A robot joint's turning output must carry the next link and keep the gear's grease in. Heights run inward from the link's shoulder.

- Link: spigot 103.88 across, 12 long, with eight radial M4 threads at 8.5. A stretched band, 1 mm thick, hides the screws.
- Gear: a ring 85 across with its face at 20, with 16 M4 threads on a 77 circle.
- Fixed housing: 120 across, front face at 15.5, bore 112 behind it.
- Lip seal 100 x 112 x 5 in that bore, from 20 to 25.
- Fixed screw heads on a 102 circle begin at 27.
- A cable tube, 16.96 across, is bonded in the middle.
- 157 N m at peak; 600 a year.

This is a cup on one side and a skirt on the other, with a web between, so it is turned from 6061 in two chuckings.

The cup is 104 across and 12.5 deep. The spigot never bottoms, and the link's shoulder seats on the rim. Eight countersunk holes meet its threads. Outside, a 2.5 mm ring of 118 diameter stands beside the band's 116 seat, so the band can't creep off.

The web is 7.5 mm thick. Its 16 screws hold by friction: 16 × 4.4 kN × 0.15 × 38.5 mm = 407 N m, well over the 157.

The skirt does two jobs. Its 85.04 bore centres the gear's ring, and its 100 mm outside is the seal's track. It turns at 30 rpm at most, but bare aluminium is soft under a lip, so the wear is to be tested. It ends at 26.4, 0.6 mm short of the screw heads, with a lead-in that opens the seal. A 111 mm collar fills the housing's mouth with 0.5 mm to spare.

CAD program (build123d, mm):

```python
"""Large output flange."""

import functools
import math
from dataclasses import dataclass
from types import SimpleNamespace as Sizes
from build123d import *

LEAD_IN = 0.5
SLIP = 0.04  # play of a pilot or a bonded seat, on the diameter
SEAL_LEAD = Sizes(r=0.4, length=1.1)  # the 20 degree lead-in that opens a seal's lip
CLEARANCE = {3: 3.4, 4: 4.5, 5: 5.5, 6: 6.6, 8: 9, 10: 11}
SUNK_HEAD = {3: 6.72, 4: 8.96}  # ISO 10642
SUNK_BY = 0.3
BEARINGS = {"626": (6, 19, 6), "6800": (10, 19, 5), "6803": (17, 26, 5), "6805": (25, 37, 7)}
UP = (0, 0, 1)
POST_ANGLES = (0, 120, 240)
WINDOW_ANGLE = 25
BOARD_PCB = 1.6
TAIL_T = 5
SHIELD_T = 6
BOARD_POST = 10
RING_W = 2.5
TUBE_SEAL_W = 3
XT60, XT30 = Sizes(w=15.5, h=8.1, length=31, poles=7.2), Sizes(w=10.2, h=5.2, length=20, poles=5)  # in-line power pairs, mated and with their sleeves
LARGE = Sizes(
    name="Large", d=120, neck_d=114, blend=3, axis=75, shoulder=62, front=15.5, rear=140, cap=151, cap_r=5,
    ring_d=118, band_d=116, spigot_d=104, spigot=12, spigot_bore=88, seam_at=8.5, screw=4, screws=8, seam_screw=12,
    web=20, gear_d=110, spline_d=85, flex_d=62, race_d=90, spline=10, race=17, wall=51, gear_bolts=102, gear_count=12, gear_screw=30, flange_bolts=77, flange_count=16, flange_screw=16,
    seal=(100, 112, 5), seal_at=20, tube_seal=24, bearing="6805", wall_t=9, stator_d=94, stator_bore=56, stator=(65, 79), turns=3, rotor_bore=30, shield=87, shield_bolts=102, room_d=112,
    shaft_bore=19, nose_d=24, flat=1, hub=44, tube_d=18, tube_bore=15, tail_bearing="6803",
    brake_d=72, brake_t=12, brake_bolts=63, brake_screw=20, post_bolts=100, post=20, cap_post=18, encoder_d=36, wire_r=41, motor_wire=1.8, bus_wire=2.5, window=100, pair=XT60, board_d=108, pole=5, mouth=5,
)
SMALL = Sizes(
    name="Small", d=80, neck_d=75, blend=2, axis=62, shoulder=42, front=12.5, rear=102, cap=123, cap_r=9,
    ring_d=78, band_d=76, spigot_d=65, spigot=10, spigot_bore=52, seam_at=7, screw=3, screws=6, seam_screw=10,
    web=15, gear_d=70, spline_d=50, flex_d=35, race_d=54, spline=6, race=12, wall=37, gear_bolts=64, gear_count=8, gear_screw=20, flange_bolts=44, flange_count=8, flange_screw=10,
    seal=(62, 72, 4), seal_at=13.6, tube_seal=16, bearing="6803", wall_t=7, stator_d=55, stator_bore=34, stator=(47, 58), turns=2, rotor_bore=21, shield=64, shield_bolts=64, room_d=72,
    shaft_bore=12.8, nose_d=16.6, flat=0.6, hub=32, tube_d=12, tube_bore=8, tail_bearing="6800",
    brake_d=44, brake_t=10, brake_bolts=38, brake_screw=16, post_bolts=60, post=18, cap_post=15, encoder_d=24, wire_r=24.5, motor_wire=1.5, bus_wire=2, window=76, pair=XT30, board_d=68, pole=3.5, mouth=4.5,
)
for j in (LARGE, SMALL):
    j.seam = j.front - 0.5
    j.cup = j.spigot + 0.5
    j.race_at = j.web + j.spline + 1
    j.nose_at = j.web + 2.5 + TUBE_SEAL_W
    j.shield_back = j.shield + SHIELD_T
    j.shield_front = j.stator[1] + j.turns + 2
    j.brake_back = j.shield_back + j.brake_t
    j.tail = j.shield_back + j.post
    j.board = j.tail + TAIL_T + BOARD_POST
    j.lid = j.board + BOARD_PCB + j.cap_post
    j.head_r = j.encoder_d / 2 + 4.5
    j.head_angle = POST_ANGLES[2]
    j.notch_r = j.board_d / 2 - 3
    j.seal_floor = j.seal_at + j.seal[2]
    j.skirt = j.race_at - j.screw - 0.6  # the seal's land ends short of the reducer's screw heads
    j.tube_ends = (j.cup, j.tail + TAIL_T + 5)
    j.tube_terminal_r = j.tube_bore / 2 + 11
    j.window_y = round(j.notch_r * math.sin(math.radians(WINDOW_ANGLE)))


@dataclass
class Drilled:
    """A hole: where it starts, the way it runs, the drill's size, and what follows the drill."""

    at: tuple
    along: tuple
    d: float
    depth: float
    tap: float = 0
    tap_depth: float = 0
    countersink: float = 0
    ream: float = 0
    pitch: float = 0


def clear(at, along, size, depth, sunk=False):
    return Drilled(at, along, CLEARANCE[size], depth + 1, countersink=round(SUNK_HEAD[size] + 2 * SUNK_BY, 1) * sunk if sunk else 0)


def polar(r, angle, z=0):
    return (r * math.cos(math.radians(angle)), r * math.sin(math.radians(angle)), z)


def spread(count, first=None):
    return [(180 / count if first is None else first) + k * 360 / count for k in range(count)]


def outline(points, plane=Plane.XZ):
    """A closed sketch through the points; a third number rounds that corner."""
    with BuildSketch(plane) as sketch:
        twice_area = sum(a[0] * b[1] - a[1] * b[0] for a, b in zip(points, [*points[1:], points[0]]))
        Polygon(*[p[:2] for p in (points if twice_area > 0 else points[::-1])], align=None)
        for x, y, r in [p for p in points if len(p) > 2]:
            fillet(sketch.vertices().sort_by_distance((x, y, 0))[0], r)
    return sketch.sketch


def turn(profile, mode=Mode.ADD):
    """Revolves an outside and an inside line, both with z rising, about Z."""
    outside, inside = profile
    revolve(outline([*outside, *inside[::-1]]), Axis.Z, mode=mode)


@functools.cache
def drill_body(d, depth, tap, tap_depth, countersink, ream):
    mouth = (tap or ream or d) / 2
    side = [(countersink / 2 + 1.2, -1.2), (mouth, countersink / 2 - mouth)] if countersink else [(mouth, -0.5)]
    side += [(mouth, tap_depth), (d / 2, tap_depth)] if tap else [(mouth, depth - 0.5), (d / 2, depth - 0.5)] if ream else []
    with BuildPart(mode=Mode.PRIVATE) as body:
        turn(([*side, (d / 2, depth)], [(0, side[0][1]), (0, depth + 0.3 * d)]))
    return body.part


def drill(holes):
    add([Plane(h.at, z_dir=h.along) * drill_body(h.d, h.depth, h.tap, h.tap_depth, h.countersink, h.ream) for h in holes], mode=Mode.SUBTRACT)


def cup_lines(j):
    """The bright ring, the band's seat, and the bore that takes a spigot."""
    r = j.spigot_d / 2
    outside = [(j.ring_d / 2 - LEAD_IN, 0), (j.ring_d / 2, LEAD_IN), (j.ring_d / 2, RING_W), (j.band_d / 2, RING_W), (j.band_d / 2, j.seam)]
    return outside, [(r + LEAD_IN, 0), (r, LEAD_IN), (r, j.cup)]


def cup_holes(j):
    return [clear(polar(j.band_d / 2, a, j.seam_at), polar(-1, a), j.screw, (j.band_d - j.spigot_d) / 2, True) for a in spread(j.screws)]


def output_flange_profile(j):
    """Its skirt centres it on the circular spline, and is the land of the joint's seal."""
    outside, inside = cup_lines(j)
    collar, land, pilot, bore = j.seal[1] / 2 - 0.5, j.seal[0] / 2, (j.spline_d + SLIP) / 2, BEARINGS[j.tail_bearing][0] / 2
    outside += [(collar, j.seam), (collar, j.seal_at - 0.5), (land, j.seal_at - 0.5), (land, j.skirt - SEAL_LEAD.length), (land - SEAL_LEAD.r, j.skirt)]
    return outside, inside + [(bore + 0.3, j.cup), (bore, j.cup + 0.3), (bore, j.web - 0.3), (bore + 0.3, j.web), (pilot, j.web), (pilot, j.skirt - LEAD_IN), (pilot + LEAD_IN, j.skirt)]


def output_flange_holes(j):
    return cup_holes(j) + [clear(polar(j.flange_bolts / 2, a, j.cup), UP, j.screw, j.web - j.cup) for a in spread(j.flange_count, 0)]


j = LARGE

with BuildPart() as part:
    turn(output_flange_profile(j))
    drill(output_flange_holes(j))

result = part.part
```
